This is the upright body of a robot's pedestal, between a floor flange with a 700 mm bore and a round top plate 850 mm across; the facing sides of the two plates are 587 mm apart. A cable sleeve of 152 mm outside diameter enters it radially, its centre 338 mm above the flange. This body carries about 780 kg, with a tilting moment of 10 kN m at its foot, stands indoors among coolant and is needed 40 times a year.

The tilting moment is best carried by a wide, closed section, so the drum takes the top plate's full 850 mm. It is S235 plate, cut flat, rolled shut and welded along one seam; it then welds readily to both plates.

With a 12 mm wall the section modulus is π x 419² x 12 = 6.6 million mm³. The 10 kN m gives 1.5 MPa there, and under 10 MPa even at the edge of the cable hole. Strength therefore doesn't set the wall, which is chosen for stiffness and easy welding.

The cable hole is cut while the plate is flat, which saves cutting a curved wall. Rolling turns its sides radial and narrows it by about 3 mm at the inner edge. A hole of 154.5 mm would end up about 151.4 mm wide there, 0.6 mm too narrow for the 152 mm sleeve, and each drum would have to be ground. The hole in the flat plate is therefore 156 mm across, which leaves 2 x 413 x sin(78 / 419 rad) = 152.9 mm at the inner edge, so the sleeve enters with 0.9 mm to spare. The drum's height is the full 587 mm between the plates.

The model, in CadQuery:

```python
"""Drum."""

import math
import cadquery as cq

PEDESTAL_HEIGHT = 640
DRUM_D = 850
DRUM_WALL = 12
FLOOR_FLANGE = 25
TOP_PLATE = 30
FOOT_LAND = 2  # the depth to which the top plate is faced under the arm's feet
DRUM_HEIGHT = PEDESTAL_HEIGHT + FOOT_LAND - FLOOR_FLANGE - TOP_PLATE
SLEEVE_D = 152
SLEEVE_UP = 363
DRUM_HOLE, DRUM_NEUTRAL = SLEEVE_D + 4, (DRUM_D - DRUM_WALL) / 2  # across the hole in the flat; rolling takes 3 off its width at the inner edge

spread = math.tan(DRUM_HOLE / 2 / DRUM_NEUTRAL)
drum = (
    cq.Workplane("XY")
    .circle(DRUM_D / 2)
    .circle(DRUM_D / 2 - DRUM_WALL)
    .extrude(DRUM_HEIGHT)
)

# the hole is cut in the flat, so its sides end up radial
x0, x1 = DRUM_D / 2 - 40, DRUM_D / 2 + 10
hole = (
    cq.Workplane("YZ", origin=(x0, 0, SLEEVE_UP - FLOOR_FLANGE))
    .ellipse(x0 * spread, DRUM_HOLE / 2)
    .workplane(offset=x1 - x0)
    .ellipse(x1 * spread, DRUM_HOLE / 2)
    .loft(combine=False)
)

result = drum.cut(hole)
```
